- Post on a robot's top plate that lifts an antenna and a depth camera, and hides their leads.
- Datum: centre of its foot on the plate; y forward, z up.
- Foot: the plate has a 20 mm hole for the leads, and three 4.5 mm holes on a 48 mm circle at 30°, 150° and 270° from x, for M4 screws from below.
- Head: a disc 88 mm across with a 39.6 mm pilot, 3 mm long, and the same three holes.
- Camera bracket: 26 mm wide, its flat back at y = 26.5, from z = 55 up; 4.5 mm holes at z = 62 and 74.
- The camera's lead enters from the front at z = 105; its plug needs a 15 mm hole.
- Height: above the 117 mm load stops nearby, and 160 mm at most.
- Carries less than 0.5 kg; splashes. 50 a year.

A length of thick-walled tube is already most of this part. It is 6061-T6, 56 mm outside and 40 mm inside, faced at both ends to 120 mm, which puts the antenna's disc just above the load stops.

The load is tiny; the threads decide the wall. On the 48 mm circle an M4 thread sits in the middle of the 8 mm wall, with 2 mm of metal on each side. So the ends are tapped directly, 12 mm deep, and no flange is needed. The 40 mm bore locates the disc's pilot and leaves ample room for the leads.

A round tube gives a bracket no firm seat. From z = 52 up the front is milled flat at y = 26.5, which makes a face 18 mm wide and leaves 6.5 mm of wall for the two M4 threads. The 15 mm hole for the camera's plug goes through the same flat.

Black powder coat finishes it.

The part in FreeCAD (millimetres):

```python
"""Post stem."""

import math
import FreeCAD as App
import Part
from FreeCAD import Vector

STEM_D = 56
STEM_BORE = 40
STEM_H = 120
STEM_THREAD = 12
STEM_FLAT = 26.5
STEM_FLAT_Z = 52
POST_ANGLES = (30, 150, 270)
STEM_CIRCLE = 48
CAMERA_Z = 105
CAMERA_HOLE = 15
CAMERA_BRACKET_Z = (62, 74)
PITCH = {3: 0.5, 4: 0.7, 5: 0.8, 6: 1, 12: 1.75}
UP = Vector(0, 0, 1)
FORE = Vector(0, 1, 0)


def block(x0, x1, y0, y1, z0, z1):
    return Part.makeBox(x1 - x0, y1 - y0, z1 - z0, Vector(x0, y0, z0))


def circle_of(d, angles):
    return [(d / 2 * math.cos(math.radians(a)), d / 2 * math.sin(math.radians(a))) for a in angles]


STEM_HOLES = circle_of(STEM_CIRCLE, POST_ANGLES)


def tapped(shape, d, mouth, depth, at=(0, 0)):
    """A blind thread along Z, on a core hole three pitches deeper."""
    core = d - PITCH[d]
    base = Vector(at[0], at[1], mouth)
    way = UP if depth > 0 else -UP
    shape = shape.cut(Part.makeCylinder(d / 2, abs(depth), base, way))
    return shape.cut(Part.makeCylinder(core / 2, abs(depth) + 3 * PITCH[d], base, way))


stem = Part.makeCylinder(STEM_D / 2, STEM_H)
stem = stem.cut(Part.makeCylinder(STEM_BORE / 2, STEM_H))
for at in STEM_HOLES:
    stem = tapped(stem, 4, 0, STEM_THREAD, at)
    stem = tapped(stem, 4, STEM_H, -STEM_THREAD, at)
stem = stem.cut(block(-STEM_D, STEM_D, STEM_FLAT, STEM_D, STEM_FLAT_Z, STEM_H))  # seat of the camera bracket
for z in CAMERA_BRACKET_Z:
    stem = stem.cut(Part.makeCylinder(4 / 2, STEM_D, Vector(0, 0, z), FORE))  # M4
stem = stem.cut(Part.makeCylinder(CAMERA_HOLE / 2, STEM_D, Vector(0, 0, CAMERA_Z), FORE))

result = stem
Part.show(result)
```
